Carbon propellers are bolted to a drone's motors through their hubs. Screw heads straight on the laminate would dig in, so a piece is needed between them.

- Hub: 35 mm across, 8 mm thick, flat on top, with a 10 mm centre hole and four M3 holes on a 23 mm circle.
- A 10 mm pilot on the motor fills the lower 5 mm of the centre hole.
- Screws: M3 x 16 with heads 5.7 mm across. They need at least 5 mm of thread in the motor's adapter, which starts right under the hub.
- Thrust up to 64 N, pulling the hub against this piece on two of the motors; torque up to 2.4 N m.
- Spins at 3,300 rpm in rain, so it must be balanced.
- Quantity: 600 a year.

Four screw heads alone would press on about 70 mm² of laminate. A plain disc raises that to about 590 mm², so the same clamping leaves no mark.

The heads set the diameter. On a 23 mm circle they reach 14.35 mm from the centre, and a 30 mm disc with a 0.4 mm chamfer has flat metal out to 14.6.

The screw sets the thickness: 16 − 8 − 2 leaves 6 mm in the adapter, and a disc over 3 mm would leave too little. Two millimetres of 6061-T6 is stiff enough for 64 N shared by four screws.

The pilot stops 3 mm below the hub's top, so the disc needs no centre hole and keeps water out of the hub. It is turned and parted off, which keeps it round for balance; then four 3.4 mm holes are drilled in a jig. Anodising keeps the aluminium from corroding against the carbon.

CAD program (CadQuery, mm):

```python
"""Prop plate."""

import cadquery as cq

CLEAR = {2: 2.4, 2.5: 2.9, 3: 3.4, 4: 4.5}
LEAD_IN = 0.4
ADAPTER_D = 30
HUB_CIRCLE = 23
PLATE_T = 2

result = (
    cq.Workplane("XY")
    .circle(ADAPTER_D / 2)
    .extrude(PLATE_T)
    .faces(">Z")
    .edges()
    .chamfer(LEAD_IN)
    .copyWorkplane(cq.Workplane("XY", origin=(0, 0, PLATE_T)))
    .polarArray(HUB_CIRCLE / 2, 45, 360, 4)
    .hole(CLEAR[3], PLATE_T)
)
```
